Two miniature guide blocks carry the table of an electric slide. They can only be screwed from below, and the body's bore lies right there, so a part between blocks and body must join them.

Sizes in mm from the seat in the body, midway between the blocks:
- Blocks: centres at ±27 lengthwise, each 20 wide and 39.9 long, undersides 4 up. Each has four M3 threads, 3 deep, on 16 x 15.
- Body: M3 threads at -33, 0 and 33, 13.25 either side. Two 3 mm dowels, standing 4 high, at -25 and +42, 13.25 to one side.
- Pocket in the body: 32.4 wide, from -47.5 to 51.5.
- The table passes 9.5 up.

The blocks must line up with each other and with the dowels. The worst load, 12 kg at full reach, presses one block down with 425 N and lifts the other with 307 N. We need 600 a year.

Only 4 mm lie between body and blocks, and the block screws' heads have to vanish in that. I sink them 1.8 mm into the underside, which leaves 2.2 mm under each head. With so thin a web I choose C45 steel, milled from flat bar, ground on both seats and blackened. M3 x 5 button screws then reach 2.8 mm into the blocks.

The plate is 94 x 32, just as long as the two blocks together, and 5 thick at its sides. A groove 1 mm deep and 20.4 wide takes the blocks. They are pressed to one shoulder, and the other stands clear by 0.4, so a single milled face aligns both.

That shoulder and the dowel holes are cut in one set-up. One dowel enters a round hole, the other a slot that points at it, so they fix the direction without fighting over the distance. Six M3 screws go down from above, outside the blocks.

CAD program (build123d, mm):

```python
"""Saddle. Its origin lies in the underside, in the middle of one end: the point midway between the blocks is at x = 47."""

from build123d import *

EDGE = 0.3  # broken edges
CLEARANCE = {2.5: 2.9, 3: 3.4, 4: 4.5}
COUNTERBORE = {2.5: 4.8, 3: 6, 4: 7.5}
PIN_SLIP_D = 3.04
PIN_SLOT_L = 4  # the second dowel of a pair runs in a slot that points at the first
GROOVE_PLAY = 0.4  # the blocks bear on the groove's shoulder at -Y, and the other one stands clear
BLOCK_W = 20
BLOCK_HOLES_X = 16
BLOCK_HOLES_Y = 15
BLOCK_SPACING = 54
SADDLE_L = 94
SADDLE_W = 32
SADDLE_R = 1
SADDLE_T, SADDLE_WEB, BLOCK_SCREW_SINK = 5, 4, 1.8
SADDLE_SCREW_PITCH, SADDLE_SCREW_Y = 33, 13.25
SADDLE_DOWELS = [(x, -SADDLE_SCREW_Y) for x in (22, 89)]  # they set the blocks' shoulder parallel to the bore
BLOCKS = [SADDLE_L / 2 + s * BLOCK_SPACING / 2 for s in (-1, 1)]
BLOCK_SCREWS = [(x + s * BLOCK_HOLES_X / 2, t * BLOCK_HOLES_Y / 2) for x in BLOCKS for s in (-1, 1) for t in (-1, 1)]
SADDLE_SCREWS = [(SADDLE_L / 2 + k * SADDLE_SCREW_PITCH, y) for k in (-1, 0, 1) for y in (-SADDLE_SCREW_Y, SADDLE_SCREW_Y)]


def under_face(z):
    return Plane((0, 0, z), x_dir=(1, 0, 0), z_dir=(0, 0, -1))


def counterbored_hole(size, sink, depth):
    CounterBoreHole(CLEARANCE[size] / 2, COUNTERBORE[size] / 2, sink, depth)


with BuildPart() as saddle:
    with BuildSketch():
        RectangleRounded(SADDLE_L, SADDLE_W, SADDLE_R, align=(Align.MIN, Align.CENTER))
    extrude(amount=SADDLE_T)
    with BuildSketch(Plane.XY.offset(SADDLE_WEB)), Locations((0, -BLOCK_W / 2)):
        Rectangle(SADDLE_L, BLOCK_W + GROOVE_PLAY, align=Align.MIN)
    extrude(amount=SADDLE_T, mode=Mode.SUBTRACT)
    with BuildSketch():
        with Locations(SADDLE_DOWELS[0]):
            Circle(PIN_SLIP_D / 2)
        with Locations(SADDLE_DOWELS[1]):
            SlotOverall(PIN_SLOT_L, PIN_SLIP_D)
    extrude(amount=SADDLE_T, mode=Mode.SUBTRACT)
    chamfer(saddle.edges(Select.LAST).group_by(Axis.Z)[0], EDGE)
    with Locations(under_face(0)):
        with Locations(*BLOCK_SCREWS):
            counterbored_hole(3, BLOCK_SCREW_SINK, SADDLE_T)
        with Locations(*SADDLE_SCREWS):
            Hole(CLEARANCE[3] / 2)

result = saddle.part
```
